Three motors stick out of the back of a robot's elbow housing. This part encloses them, holds protective air at 30 mbar and keeps paint out; 300 a year.

Datum: the housing's rear face and the forearm axis, x across, y up, depth rearward. That face is bounded by 15.5 mm arcs about (±66, −42), (±174, −28), (±174, 60) and (±45, 123). It has M5 threads at (±38, −51), (±112, −45), (±182, −31), (±182, 63), (±118, 97) and (±48, 132). A gasket takes 2 mm.

Motor axes lie at (±83, 15) and (0, 84). Bodies 80 mm square reach 42 mm deep, and 64 mm round tails reach 66. Plugs stand out to x ±145, down to 52 mm.

A hose sleeve 64.9 mm across passes through on the axis. Its 88 mm flange seats at 77 mm depth with four M4 screws on a 78 mm circle, and its O-ring lies 4 to 7 mm inside that seat.

The shape is a shallow, closed lid with many screws, and 300 a year won't pay for a die. I sand-cast it in A356 over a single core, then face the rim and sink the screw seats.

Walls are 6 mm. The inside of the end wall lies 72 mm deep, which leaves 6 mm behind the motor tails. The sides lean inward toward the end, so the pattern draws and the cover looks less bulky.

A plain outer flange would make the cover wider than the housing. Instead each of the twelve screws sits in a hollow 17 mm wide, sunk into the side wall and backed by a column. The heads then bear just 7 mm above the rim.

For the hose sleeve the end wall thickens to 10 mm round a 65 mm bore, enough for its O-ring to seal in. Small pads behind the four M4 threads keep them blind, so no air leaks along a screw.

The model, in CadQuery:

```python
"""Rear cover. The origin lies on the forearm axis, 120 mm forward of the housing's rear face; y is up and z runs rearward."""

import math
import cadquery as cq

STOCK, SEAT_STOCK = 3, 1.5  # on cast faces that are machined, and on screw seats
DRAFT_ANGLE = 1.2
DRAFT = math.tan(math.radians(DRAFT_ANGLE))
EDGE = 0.5  # chamfer on turned corners, and round milled faces that a hand meets
LEAD_IN = 0.8  # chamfer at the mouth of a seat
GASKET = 2


def polar(radius, angle):
    return radius * math.cos(math.radians(angle)), radius * math.sin(math.radians(angle))


def ring_of(radius, count, start=0):
    return tuple(polar(radius, start + 360 * k / count) for k in range(count))


def mirrored(half):
    """Points or circles of the +x side, followed by those of the -x side."""
    return (*half, *((-x, *rest) for x, *rest in reversed(half)))


SCALLOP_D = 17
SCALLOP_BOSS_D = 31
MOTOR_BOX_END = 120
MOTOR_BOX = mirrored(((66, -42, 18), (174, -28, 18), (174, 60, 18), (45, 123, 18)))
COVER_RIM, COVER_FLANGE, COVER_END, REAR_COVER_WALL = MOTOR_BOX_END + GASKET, 8, 197, 6
COVER_CROWN = mirrored(((54, -30, 14), (154, -19, 14), (154, 52, 14), (37, 119, 14)))
REAR_COVER_BOLTS = mirrored(((38, -51), (112, -45), (182, -31), (182, 63), (118, 97), (48, 132)))  # M5
BOLT_SEAT = COVER_RIM + COVER_FLANGE - 1
GUIDE_BOLTS = ring_of(39, 4, 45)  # M4
GUIDE_BORE = 65
COVER_INSET, COVER_TOP = DRAFT * COVER_RIM, COVER_END + 1


def outline(circles, z, inset=0):
    """A wire round equal circles (x, y, radius) and their tangents, anticlockwise."""
    normals = [math.atan2(b[1] - a[1], b[0] - a[0]) - math.pi / 2 for a, b in zip(circles, [*circles[1:], circles[0]])]

    def rim(circle, angle):
        x, y, r = circle
        return x + (r - inset) * math.cos(angle), y + (r - inset) * math.sin(angle)

    path = cq.Workplane("XY", origin=(0, 0, z)).moveTo(*rim(circles[-1], normals[-1]))
    for circle, before, after in zip(circles, [normals[-1], *normals], normals):
        turn = (after - before) % math.tau
        path = path.lineTo(*rim(circle, before)).threePointArc(rim(circle, before + turn / 2), rim(circle, after))
    return path.close().val()


def disc(d, z0, z1, points=((0, 0),)):
    return cq.Workplane("XY", origin=(0, 0, z0)).pushPoints(points).circle(d / 2).extrude(z1 - z0)


def spun(corners, z):
    """A closed (diameter, z) profile revolved about the z axis, raised by z."""
    profile = cq.Workplane("XZ", origin=(0, 0, z)).polyline([(d / 2, h) for d, h in corners]).close()
    return profile.revolve(360, (0, 0, 0), (0, 1, 0))


def scallops(points, z0, z1, d=SCALLOP_D):
    """The hollows over a cover's screw seats or, taken out of its room, the columns that back them."""
    cone = cq.Solid.makeCone(d / 2, d / 2 + DRAFT * (z1 - z0), z1 - z0, cq.Vector(0, 0, z0))
    return cq.Workplane("XY").pushPoints(points).eachpoint(lambda place: cone.moved(place))


def rear_cover_shell(wall):
    sections = [
        outline(MOTOR_BOX, COVER_RIM - STOCK, COVER_INSET + wall),
        outline(MOTOR_BOX, COVER_RIM + COVER_FLANGE, COVER_INSET + wall + 0.4),
        outline(COVER_CROWN, COVER_TOP - wall, wall),
    ]
    shell = cq.Workplane(obj=cq.Solid.makeLoft(sections, True))
    return shell.faces(">Z").edges().fillet(6 - wall / 2)


outside = rear_cover_shell(0).cut(scallops(REAR_COVER_BOLTS, BOLT_SEAT + SEAT_STOCK, COVER_TOP + 1))

guide_boss = cq.Workplane(obj=cq.Solid.makeCone(46 - DRAFT * 9, 46, 9, cq.Vector(0, 0, COVER_TOP - 11)))
room = (
    rear_cover_shell(REAR_COVER_WALL)
    .cut(scallops(REAR_COVER_BOLTS, COVER_RIM - 2 * STOCK, COVER_TOP, SCALLOP_BOSS_D - 3))
    .cut(guide_boss)
    .cut(disc(11, COVER_TOP - 15, COVER_TOP - 11, GUIDE_BOLTS))  # keep the threads blind
    .union(disc(GUIDE_BORE - 2 * STOCK, COVER_TOP - 12, COVER_TOP))
)

# rim, milled flat and chamfered
rim_face = cq.Workplane("XY", origin=(0, 34, COVER_RIM)).box(440, 260, 2 * (STOCK + 0.5)).intersect(
    cq.Workplane("XY", origin=(0, 34, COVER_RIM - STOCK - 0.5)).box(440, 260, STOCK + 0.5, centered=(True, True, False))
)
rim_cone = cq.Solid.makeLoft(
    [outline(MOTOR_BOX, COVER_RIM - 1, COVER_INSET + EDGE + 1), outline(MOTOR_BOX, COVER_RIM + EDGE + 1, COVER_INSET - 1)], True
)
rim_edge = (
    cq.Workplane(obj=cq.Solid.extrudeLinear(outline(MOTOR_BOX, COVER_RIM - 1, COVER_INSET - 2), [], cq.Vector(0, 0, EDGE + 2)))
    .cut(cq.Workplane(obj=rim_cone))
)

# hose guide seat, bore and threads
guide_bore = spun(((0, 1), (GUIDE_BORE + 2 * LEAD_IN + 2, 1), (GUIDE_BORE, -LEAD_IN), (GUIDE_BORE, -11), (0, -11)), COVER_END)
thread = spun(((0, 0.3), (4, 0.3), (4, -8), (3.3, -8), (3.3, -9.4), (0, -9.4 - 0.3 * 3.3)), COVER_END).val()
guide_threads = cq.Workplane("XY").pushPoints(GUIDE_BOLTS).eachpoint(lambda place: thread.moved(place))

result = (
    outside.cut(room)
    .cut(rim_face)
    .cut(disc(90, COVER_END, COVER_END + 1.5))
    .cut(guide_bore)
    .cut(disc(SCALLOP_D - 2, BOLT_SEAT, BOLT_SEAT + 3, REAR_COVER_BOLTS))
    .cut(rim_edge)
    .cut(disc(5.5, COVER_RIM - 0.3, BOLT_SEAT + 2, REAR_COVER_BOLTS))
    .cut(guide_threads)
)
```
